Under a drone's nose, a motor rolls a camera head about a fore-and-aft axis. This part links the motor's output to the ring that carries the head. Datum: the motor's front face, on its axis; distances forward, in mm.

- Motor: 60 across, bore 12, with four M3 threads on a 46 circle, above, below, left and right of the axis. They can be reached only from the front.
- Ring: its flat face at 55 has a centring recess 18 across and 2.5 deep, and two M3 clearance holes 15.5 to the left and right of the axis. Its lead hole, 10 across, lies 3 to the right of the axis.
- Leads of 2 and 3.2 run through the middle. Their flat plugs need a 10 bore, and are fed from the head back through the motor.
- From 17 onward, the tilting head's walls pass 27 either side of the axis. With the head tilted down to its stop, the edge of its floor comes to 21.7 below the axis, at 54.
- Load: about 1 kg centred at 110, under a 13 g landing shock. Roll ±35°.
- Outdoors, −10 to 45 °C.

We need 150 a year.

All the interfaces lie round one axis, so the part is turned from 6061-T6 bar, and its two end faces come out square to the bore.

The 56 mm flange, 3 mm thick, bolts to the motor with four screws on the 46 mm circle. The front collar is 38 mm across. A screw head on that circle comes no nearer than 20 mm to the axis, so it passes the collar's 19 mm radius and can be driven straight from the front. The collar also clears the head's walls by 8 mm a side, and the edge of its floor by 2.7 mm when the head is down at its stop.

Between the two, a grooving blade takes the bar down to 22 mm, which saves about 96 g at the nose. The landing shock makes about 14 N m at the flange, or 16 MPa in the 22 × 14 mm waist.

The 14 mm bore leaves a plug 4 mm of room, but on its way back from the head a plug can catch twice: on the pilot's end, which covers up to 1 mm of the ring's lead hole, and on the 1 mm step into the motor's bore. With its wide side upright, a flat plug up to 5 mm thick passes the pilot; at the motor it has to be guided to the middle. A 17.95 mm pilot, 2 mm long, centres the ring, and two M3 threads in the 5 mm collar hold it.

The model, in build123d:

```python
"""Roll arm. z runs forward along the axis from the motor's front face, and x to the right."""

import math
from functools import cache
from build123d import *

M3_CLEAR = 3.4
PILOT_PLAY = 0.05
FLANGE_SCREWS = 46
FLANGE, ROLL_TUBE, COLLAR_D, COLLAR_T, ROLL_L, COLLAR_PILOT, COLLAR_SCREWS = (56, 3), (22, 14), 38, 5, 55, (18, 2), 15.5
ON_BASE, ON_TOP = (Align.CENTER, Align.CENTER, Align.MIN), (Align.CENTER, Align.CENTER, Align.MAX)


def both(*points):
    """Each point on the left and on the right."""
    return [(side * x, *rest) for x, *rest in points for side in (-1, 1)]


def ring(diameter, count=4, start=45):
    turns = [math.radians(start + 360 * k / count) for k in range(count)]
    return [(diameter / 2 * math.cos(t), diameter / 2 * math.sin(t)) for t in turns]


def turned(profile):
    """A solid about z from its corners, radius and height."""
    with BuildPart() as part:
        with BuildSketch(Plane.XZ):
            with BuildLine():
                Polyline(*profile, close=True)
            make_face()
        revolve(axis=Axis.Z)
    return part.part


ARM_PILOT_R, ARM_END = (COLLAR_PILOT[0] - PILOT_PLAY) / 2, ROLL_L + COLLAR_PILOT[1]
ARM_OUTSIDE = [(ARM_PILOT_R - 0.4, ARM_END), (ARM_PILOT_R, ARM_END - 0.4), (ARM_PILOT_R, ROLL_L), (COLLAR_D / 2, ROLL_L), (COLLAR_D / 2, FLANGE[1]), (FLANGE[0] / 2, FLANGE[1]),
               (FLANGE[0] / 2, 0)]


@cache
def sleeve(outer, bore, z0, z1):
    return turned([(bore / 2, z0), (outer / 2, z0), (outer / 2, z1), (bore / 2, z1)])


with BuildPart() as part:
    add(turned([*ARM_OUTSIDE, (ROLL_TUBE[1] / 2, 0), (ROLL_TUBE[1] / 2, ARM_END)]))
    add(sleeve(FLANGE[0], ROLL_TUBE[0], FLANGE[1], ROLL_L - COLLAR_T), mode=Mode.SUBTRACT)
    with Locations(*ring(FLANGE_SCREWS, start=0)):
        Cylinder(M3_CLEAR / 2, FLANGE[1], align=ON_BASE, mode=Mode.SUBTRACT)
    with Locations(*both((COLLAR_SCREWS, 0, ROLL_L))):
        Cylinder(1.5, COLLAR_T, align=ON_TOP, mode=Mode.SUBTRACT)

result = part.part
```
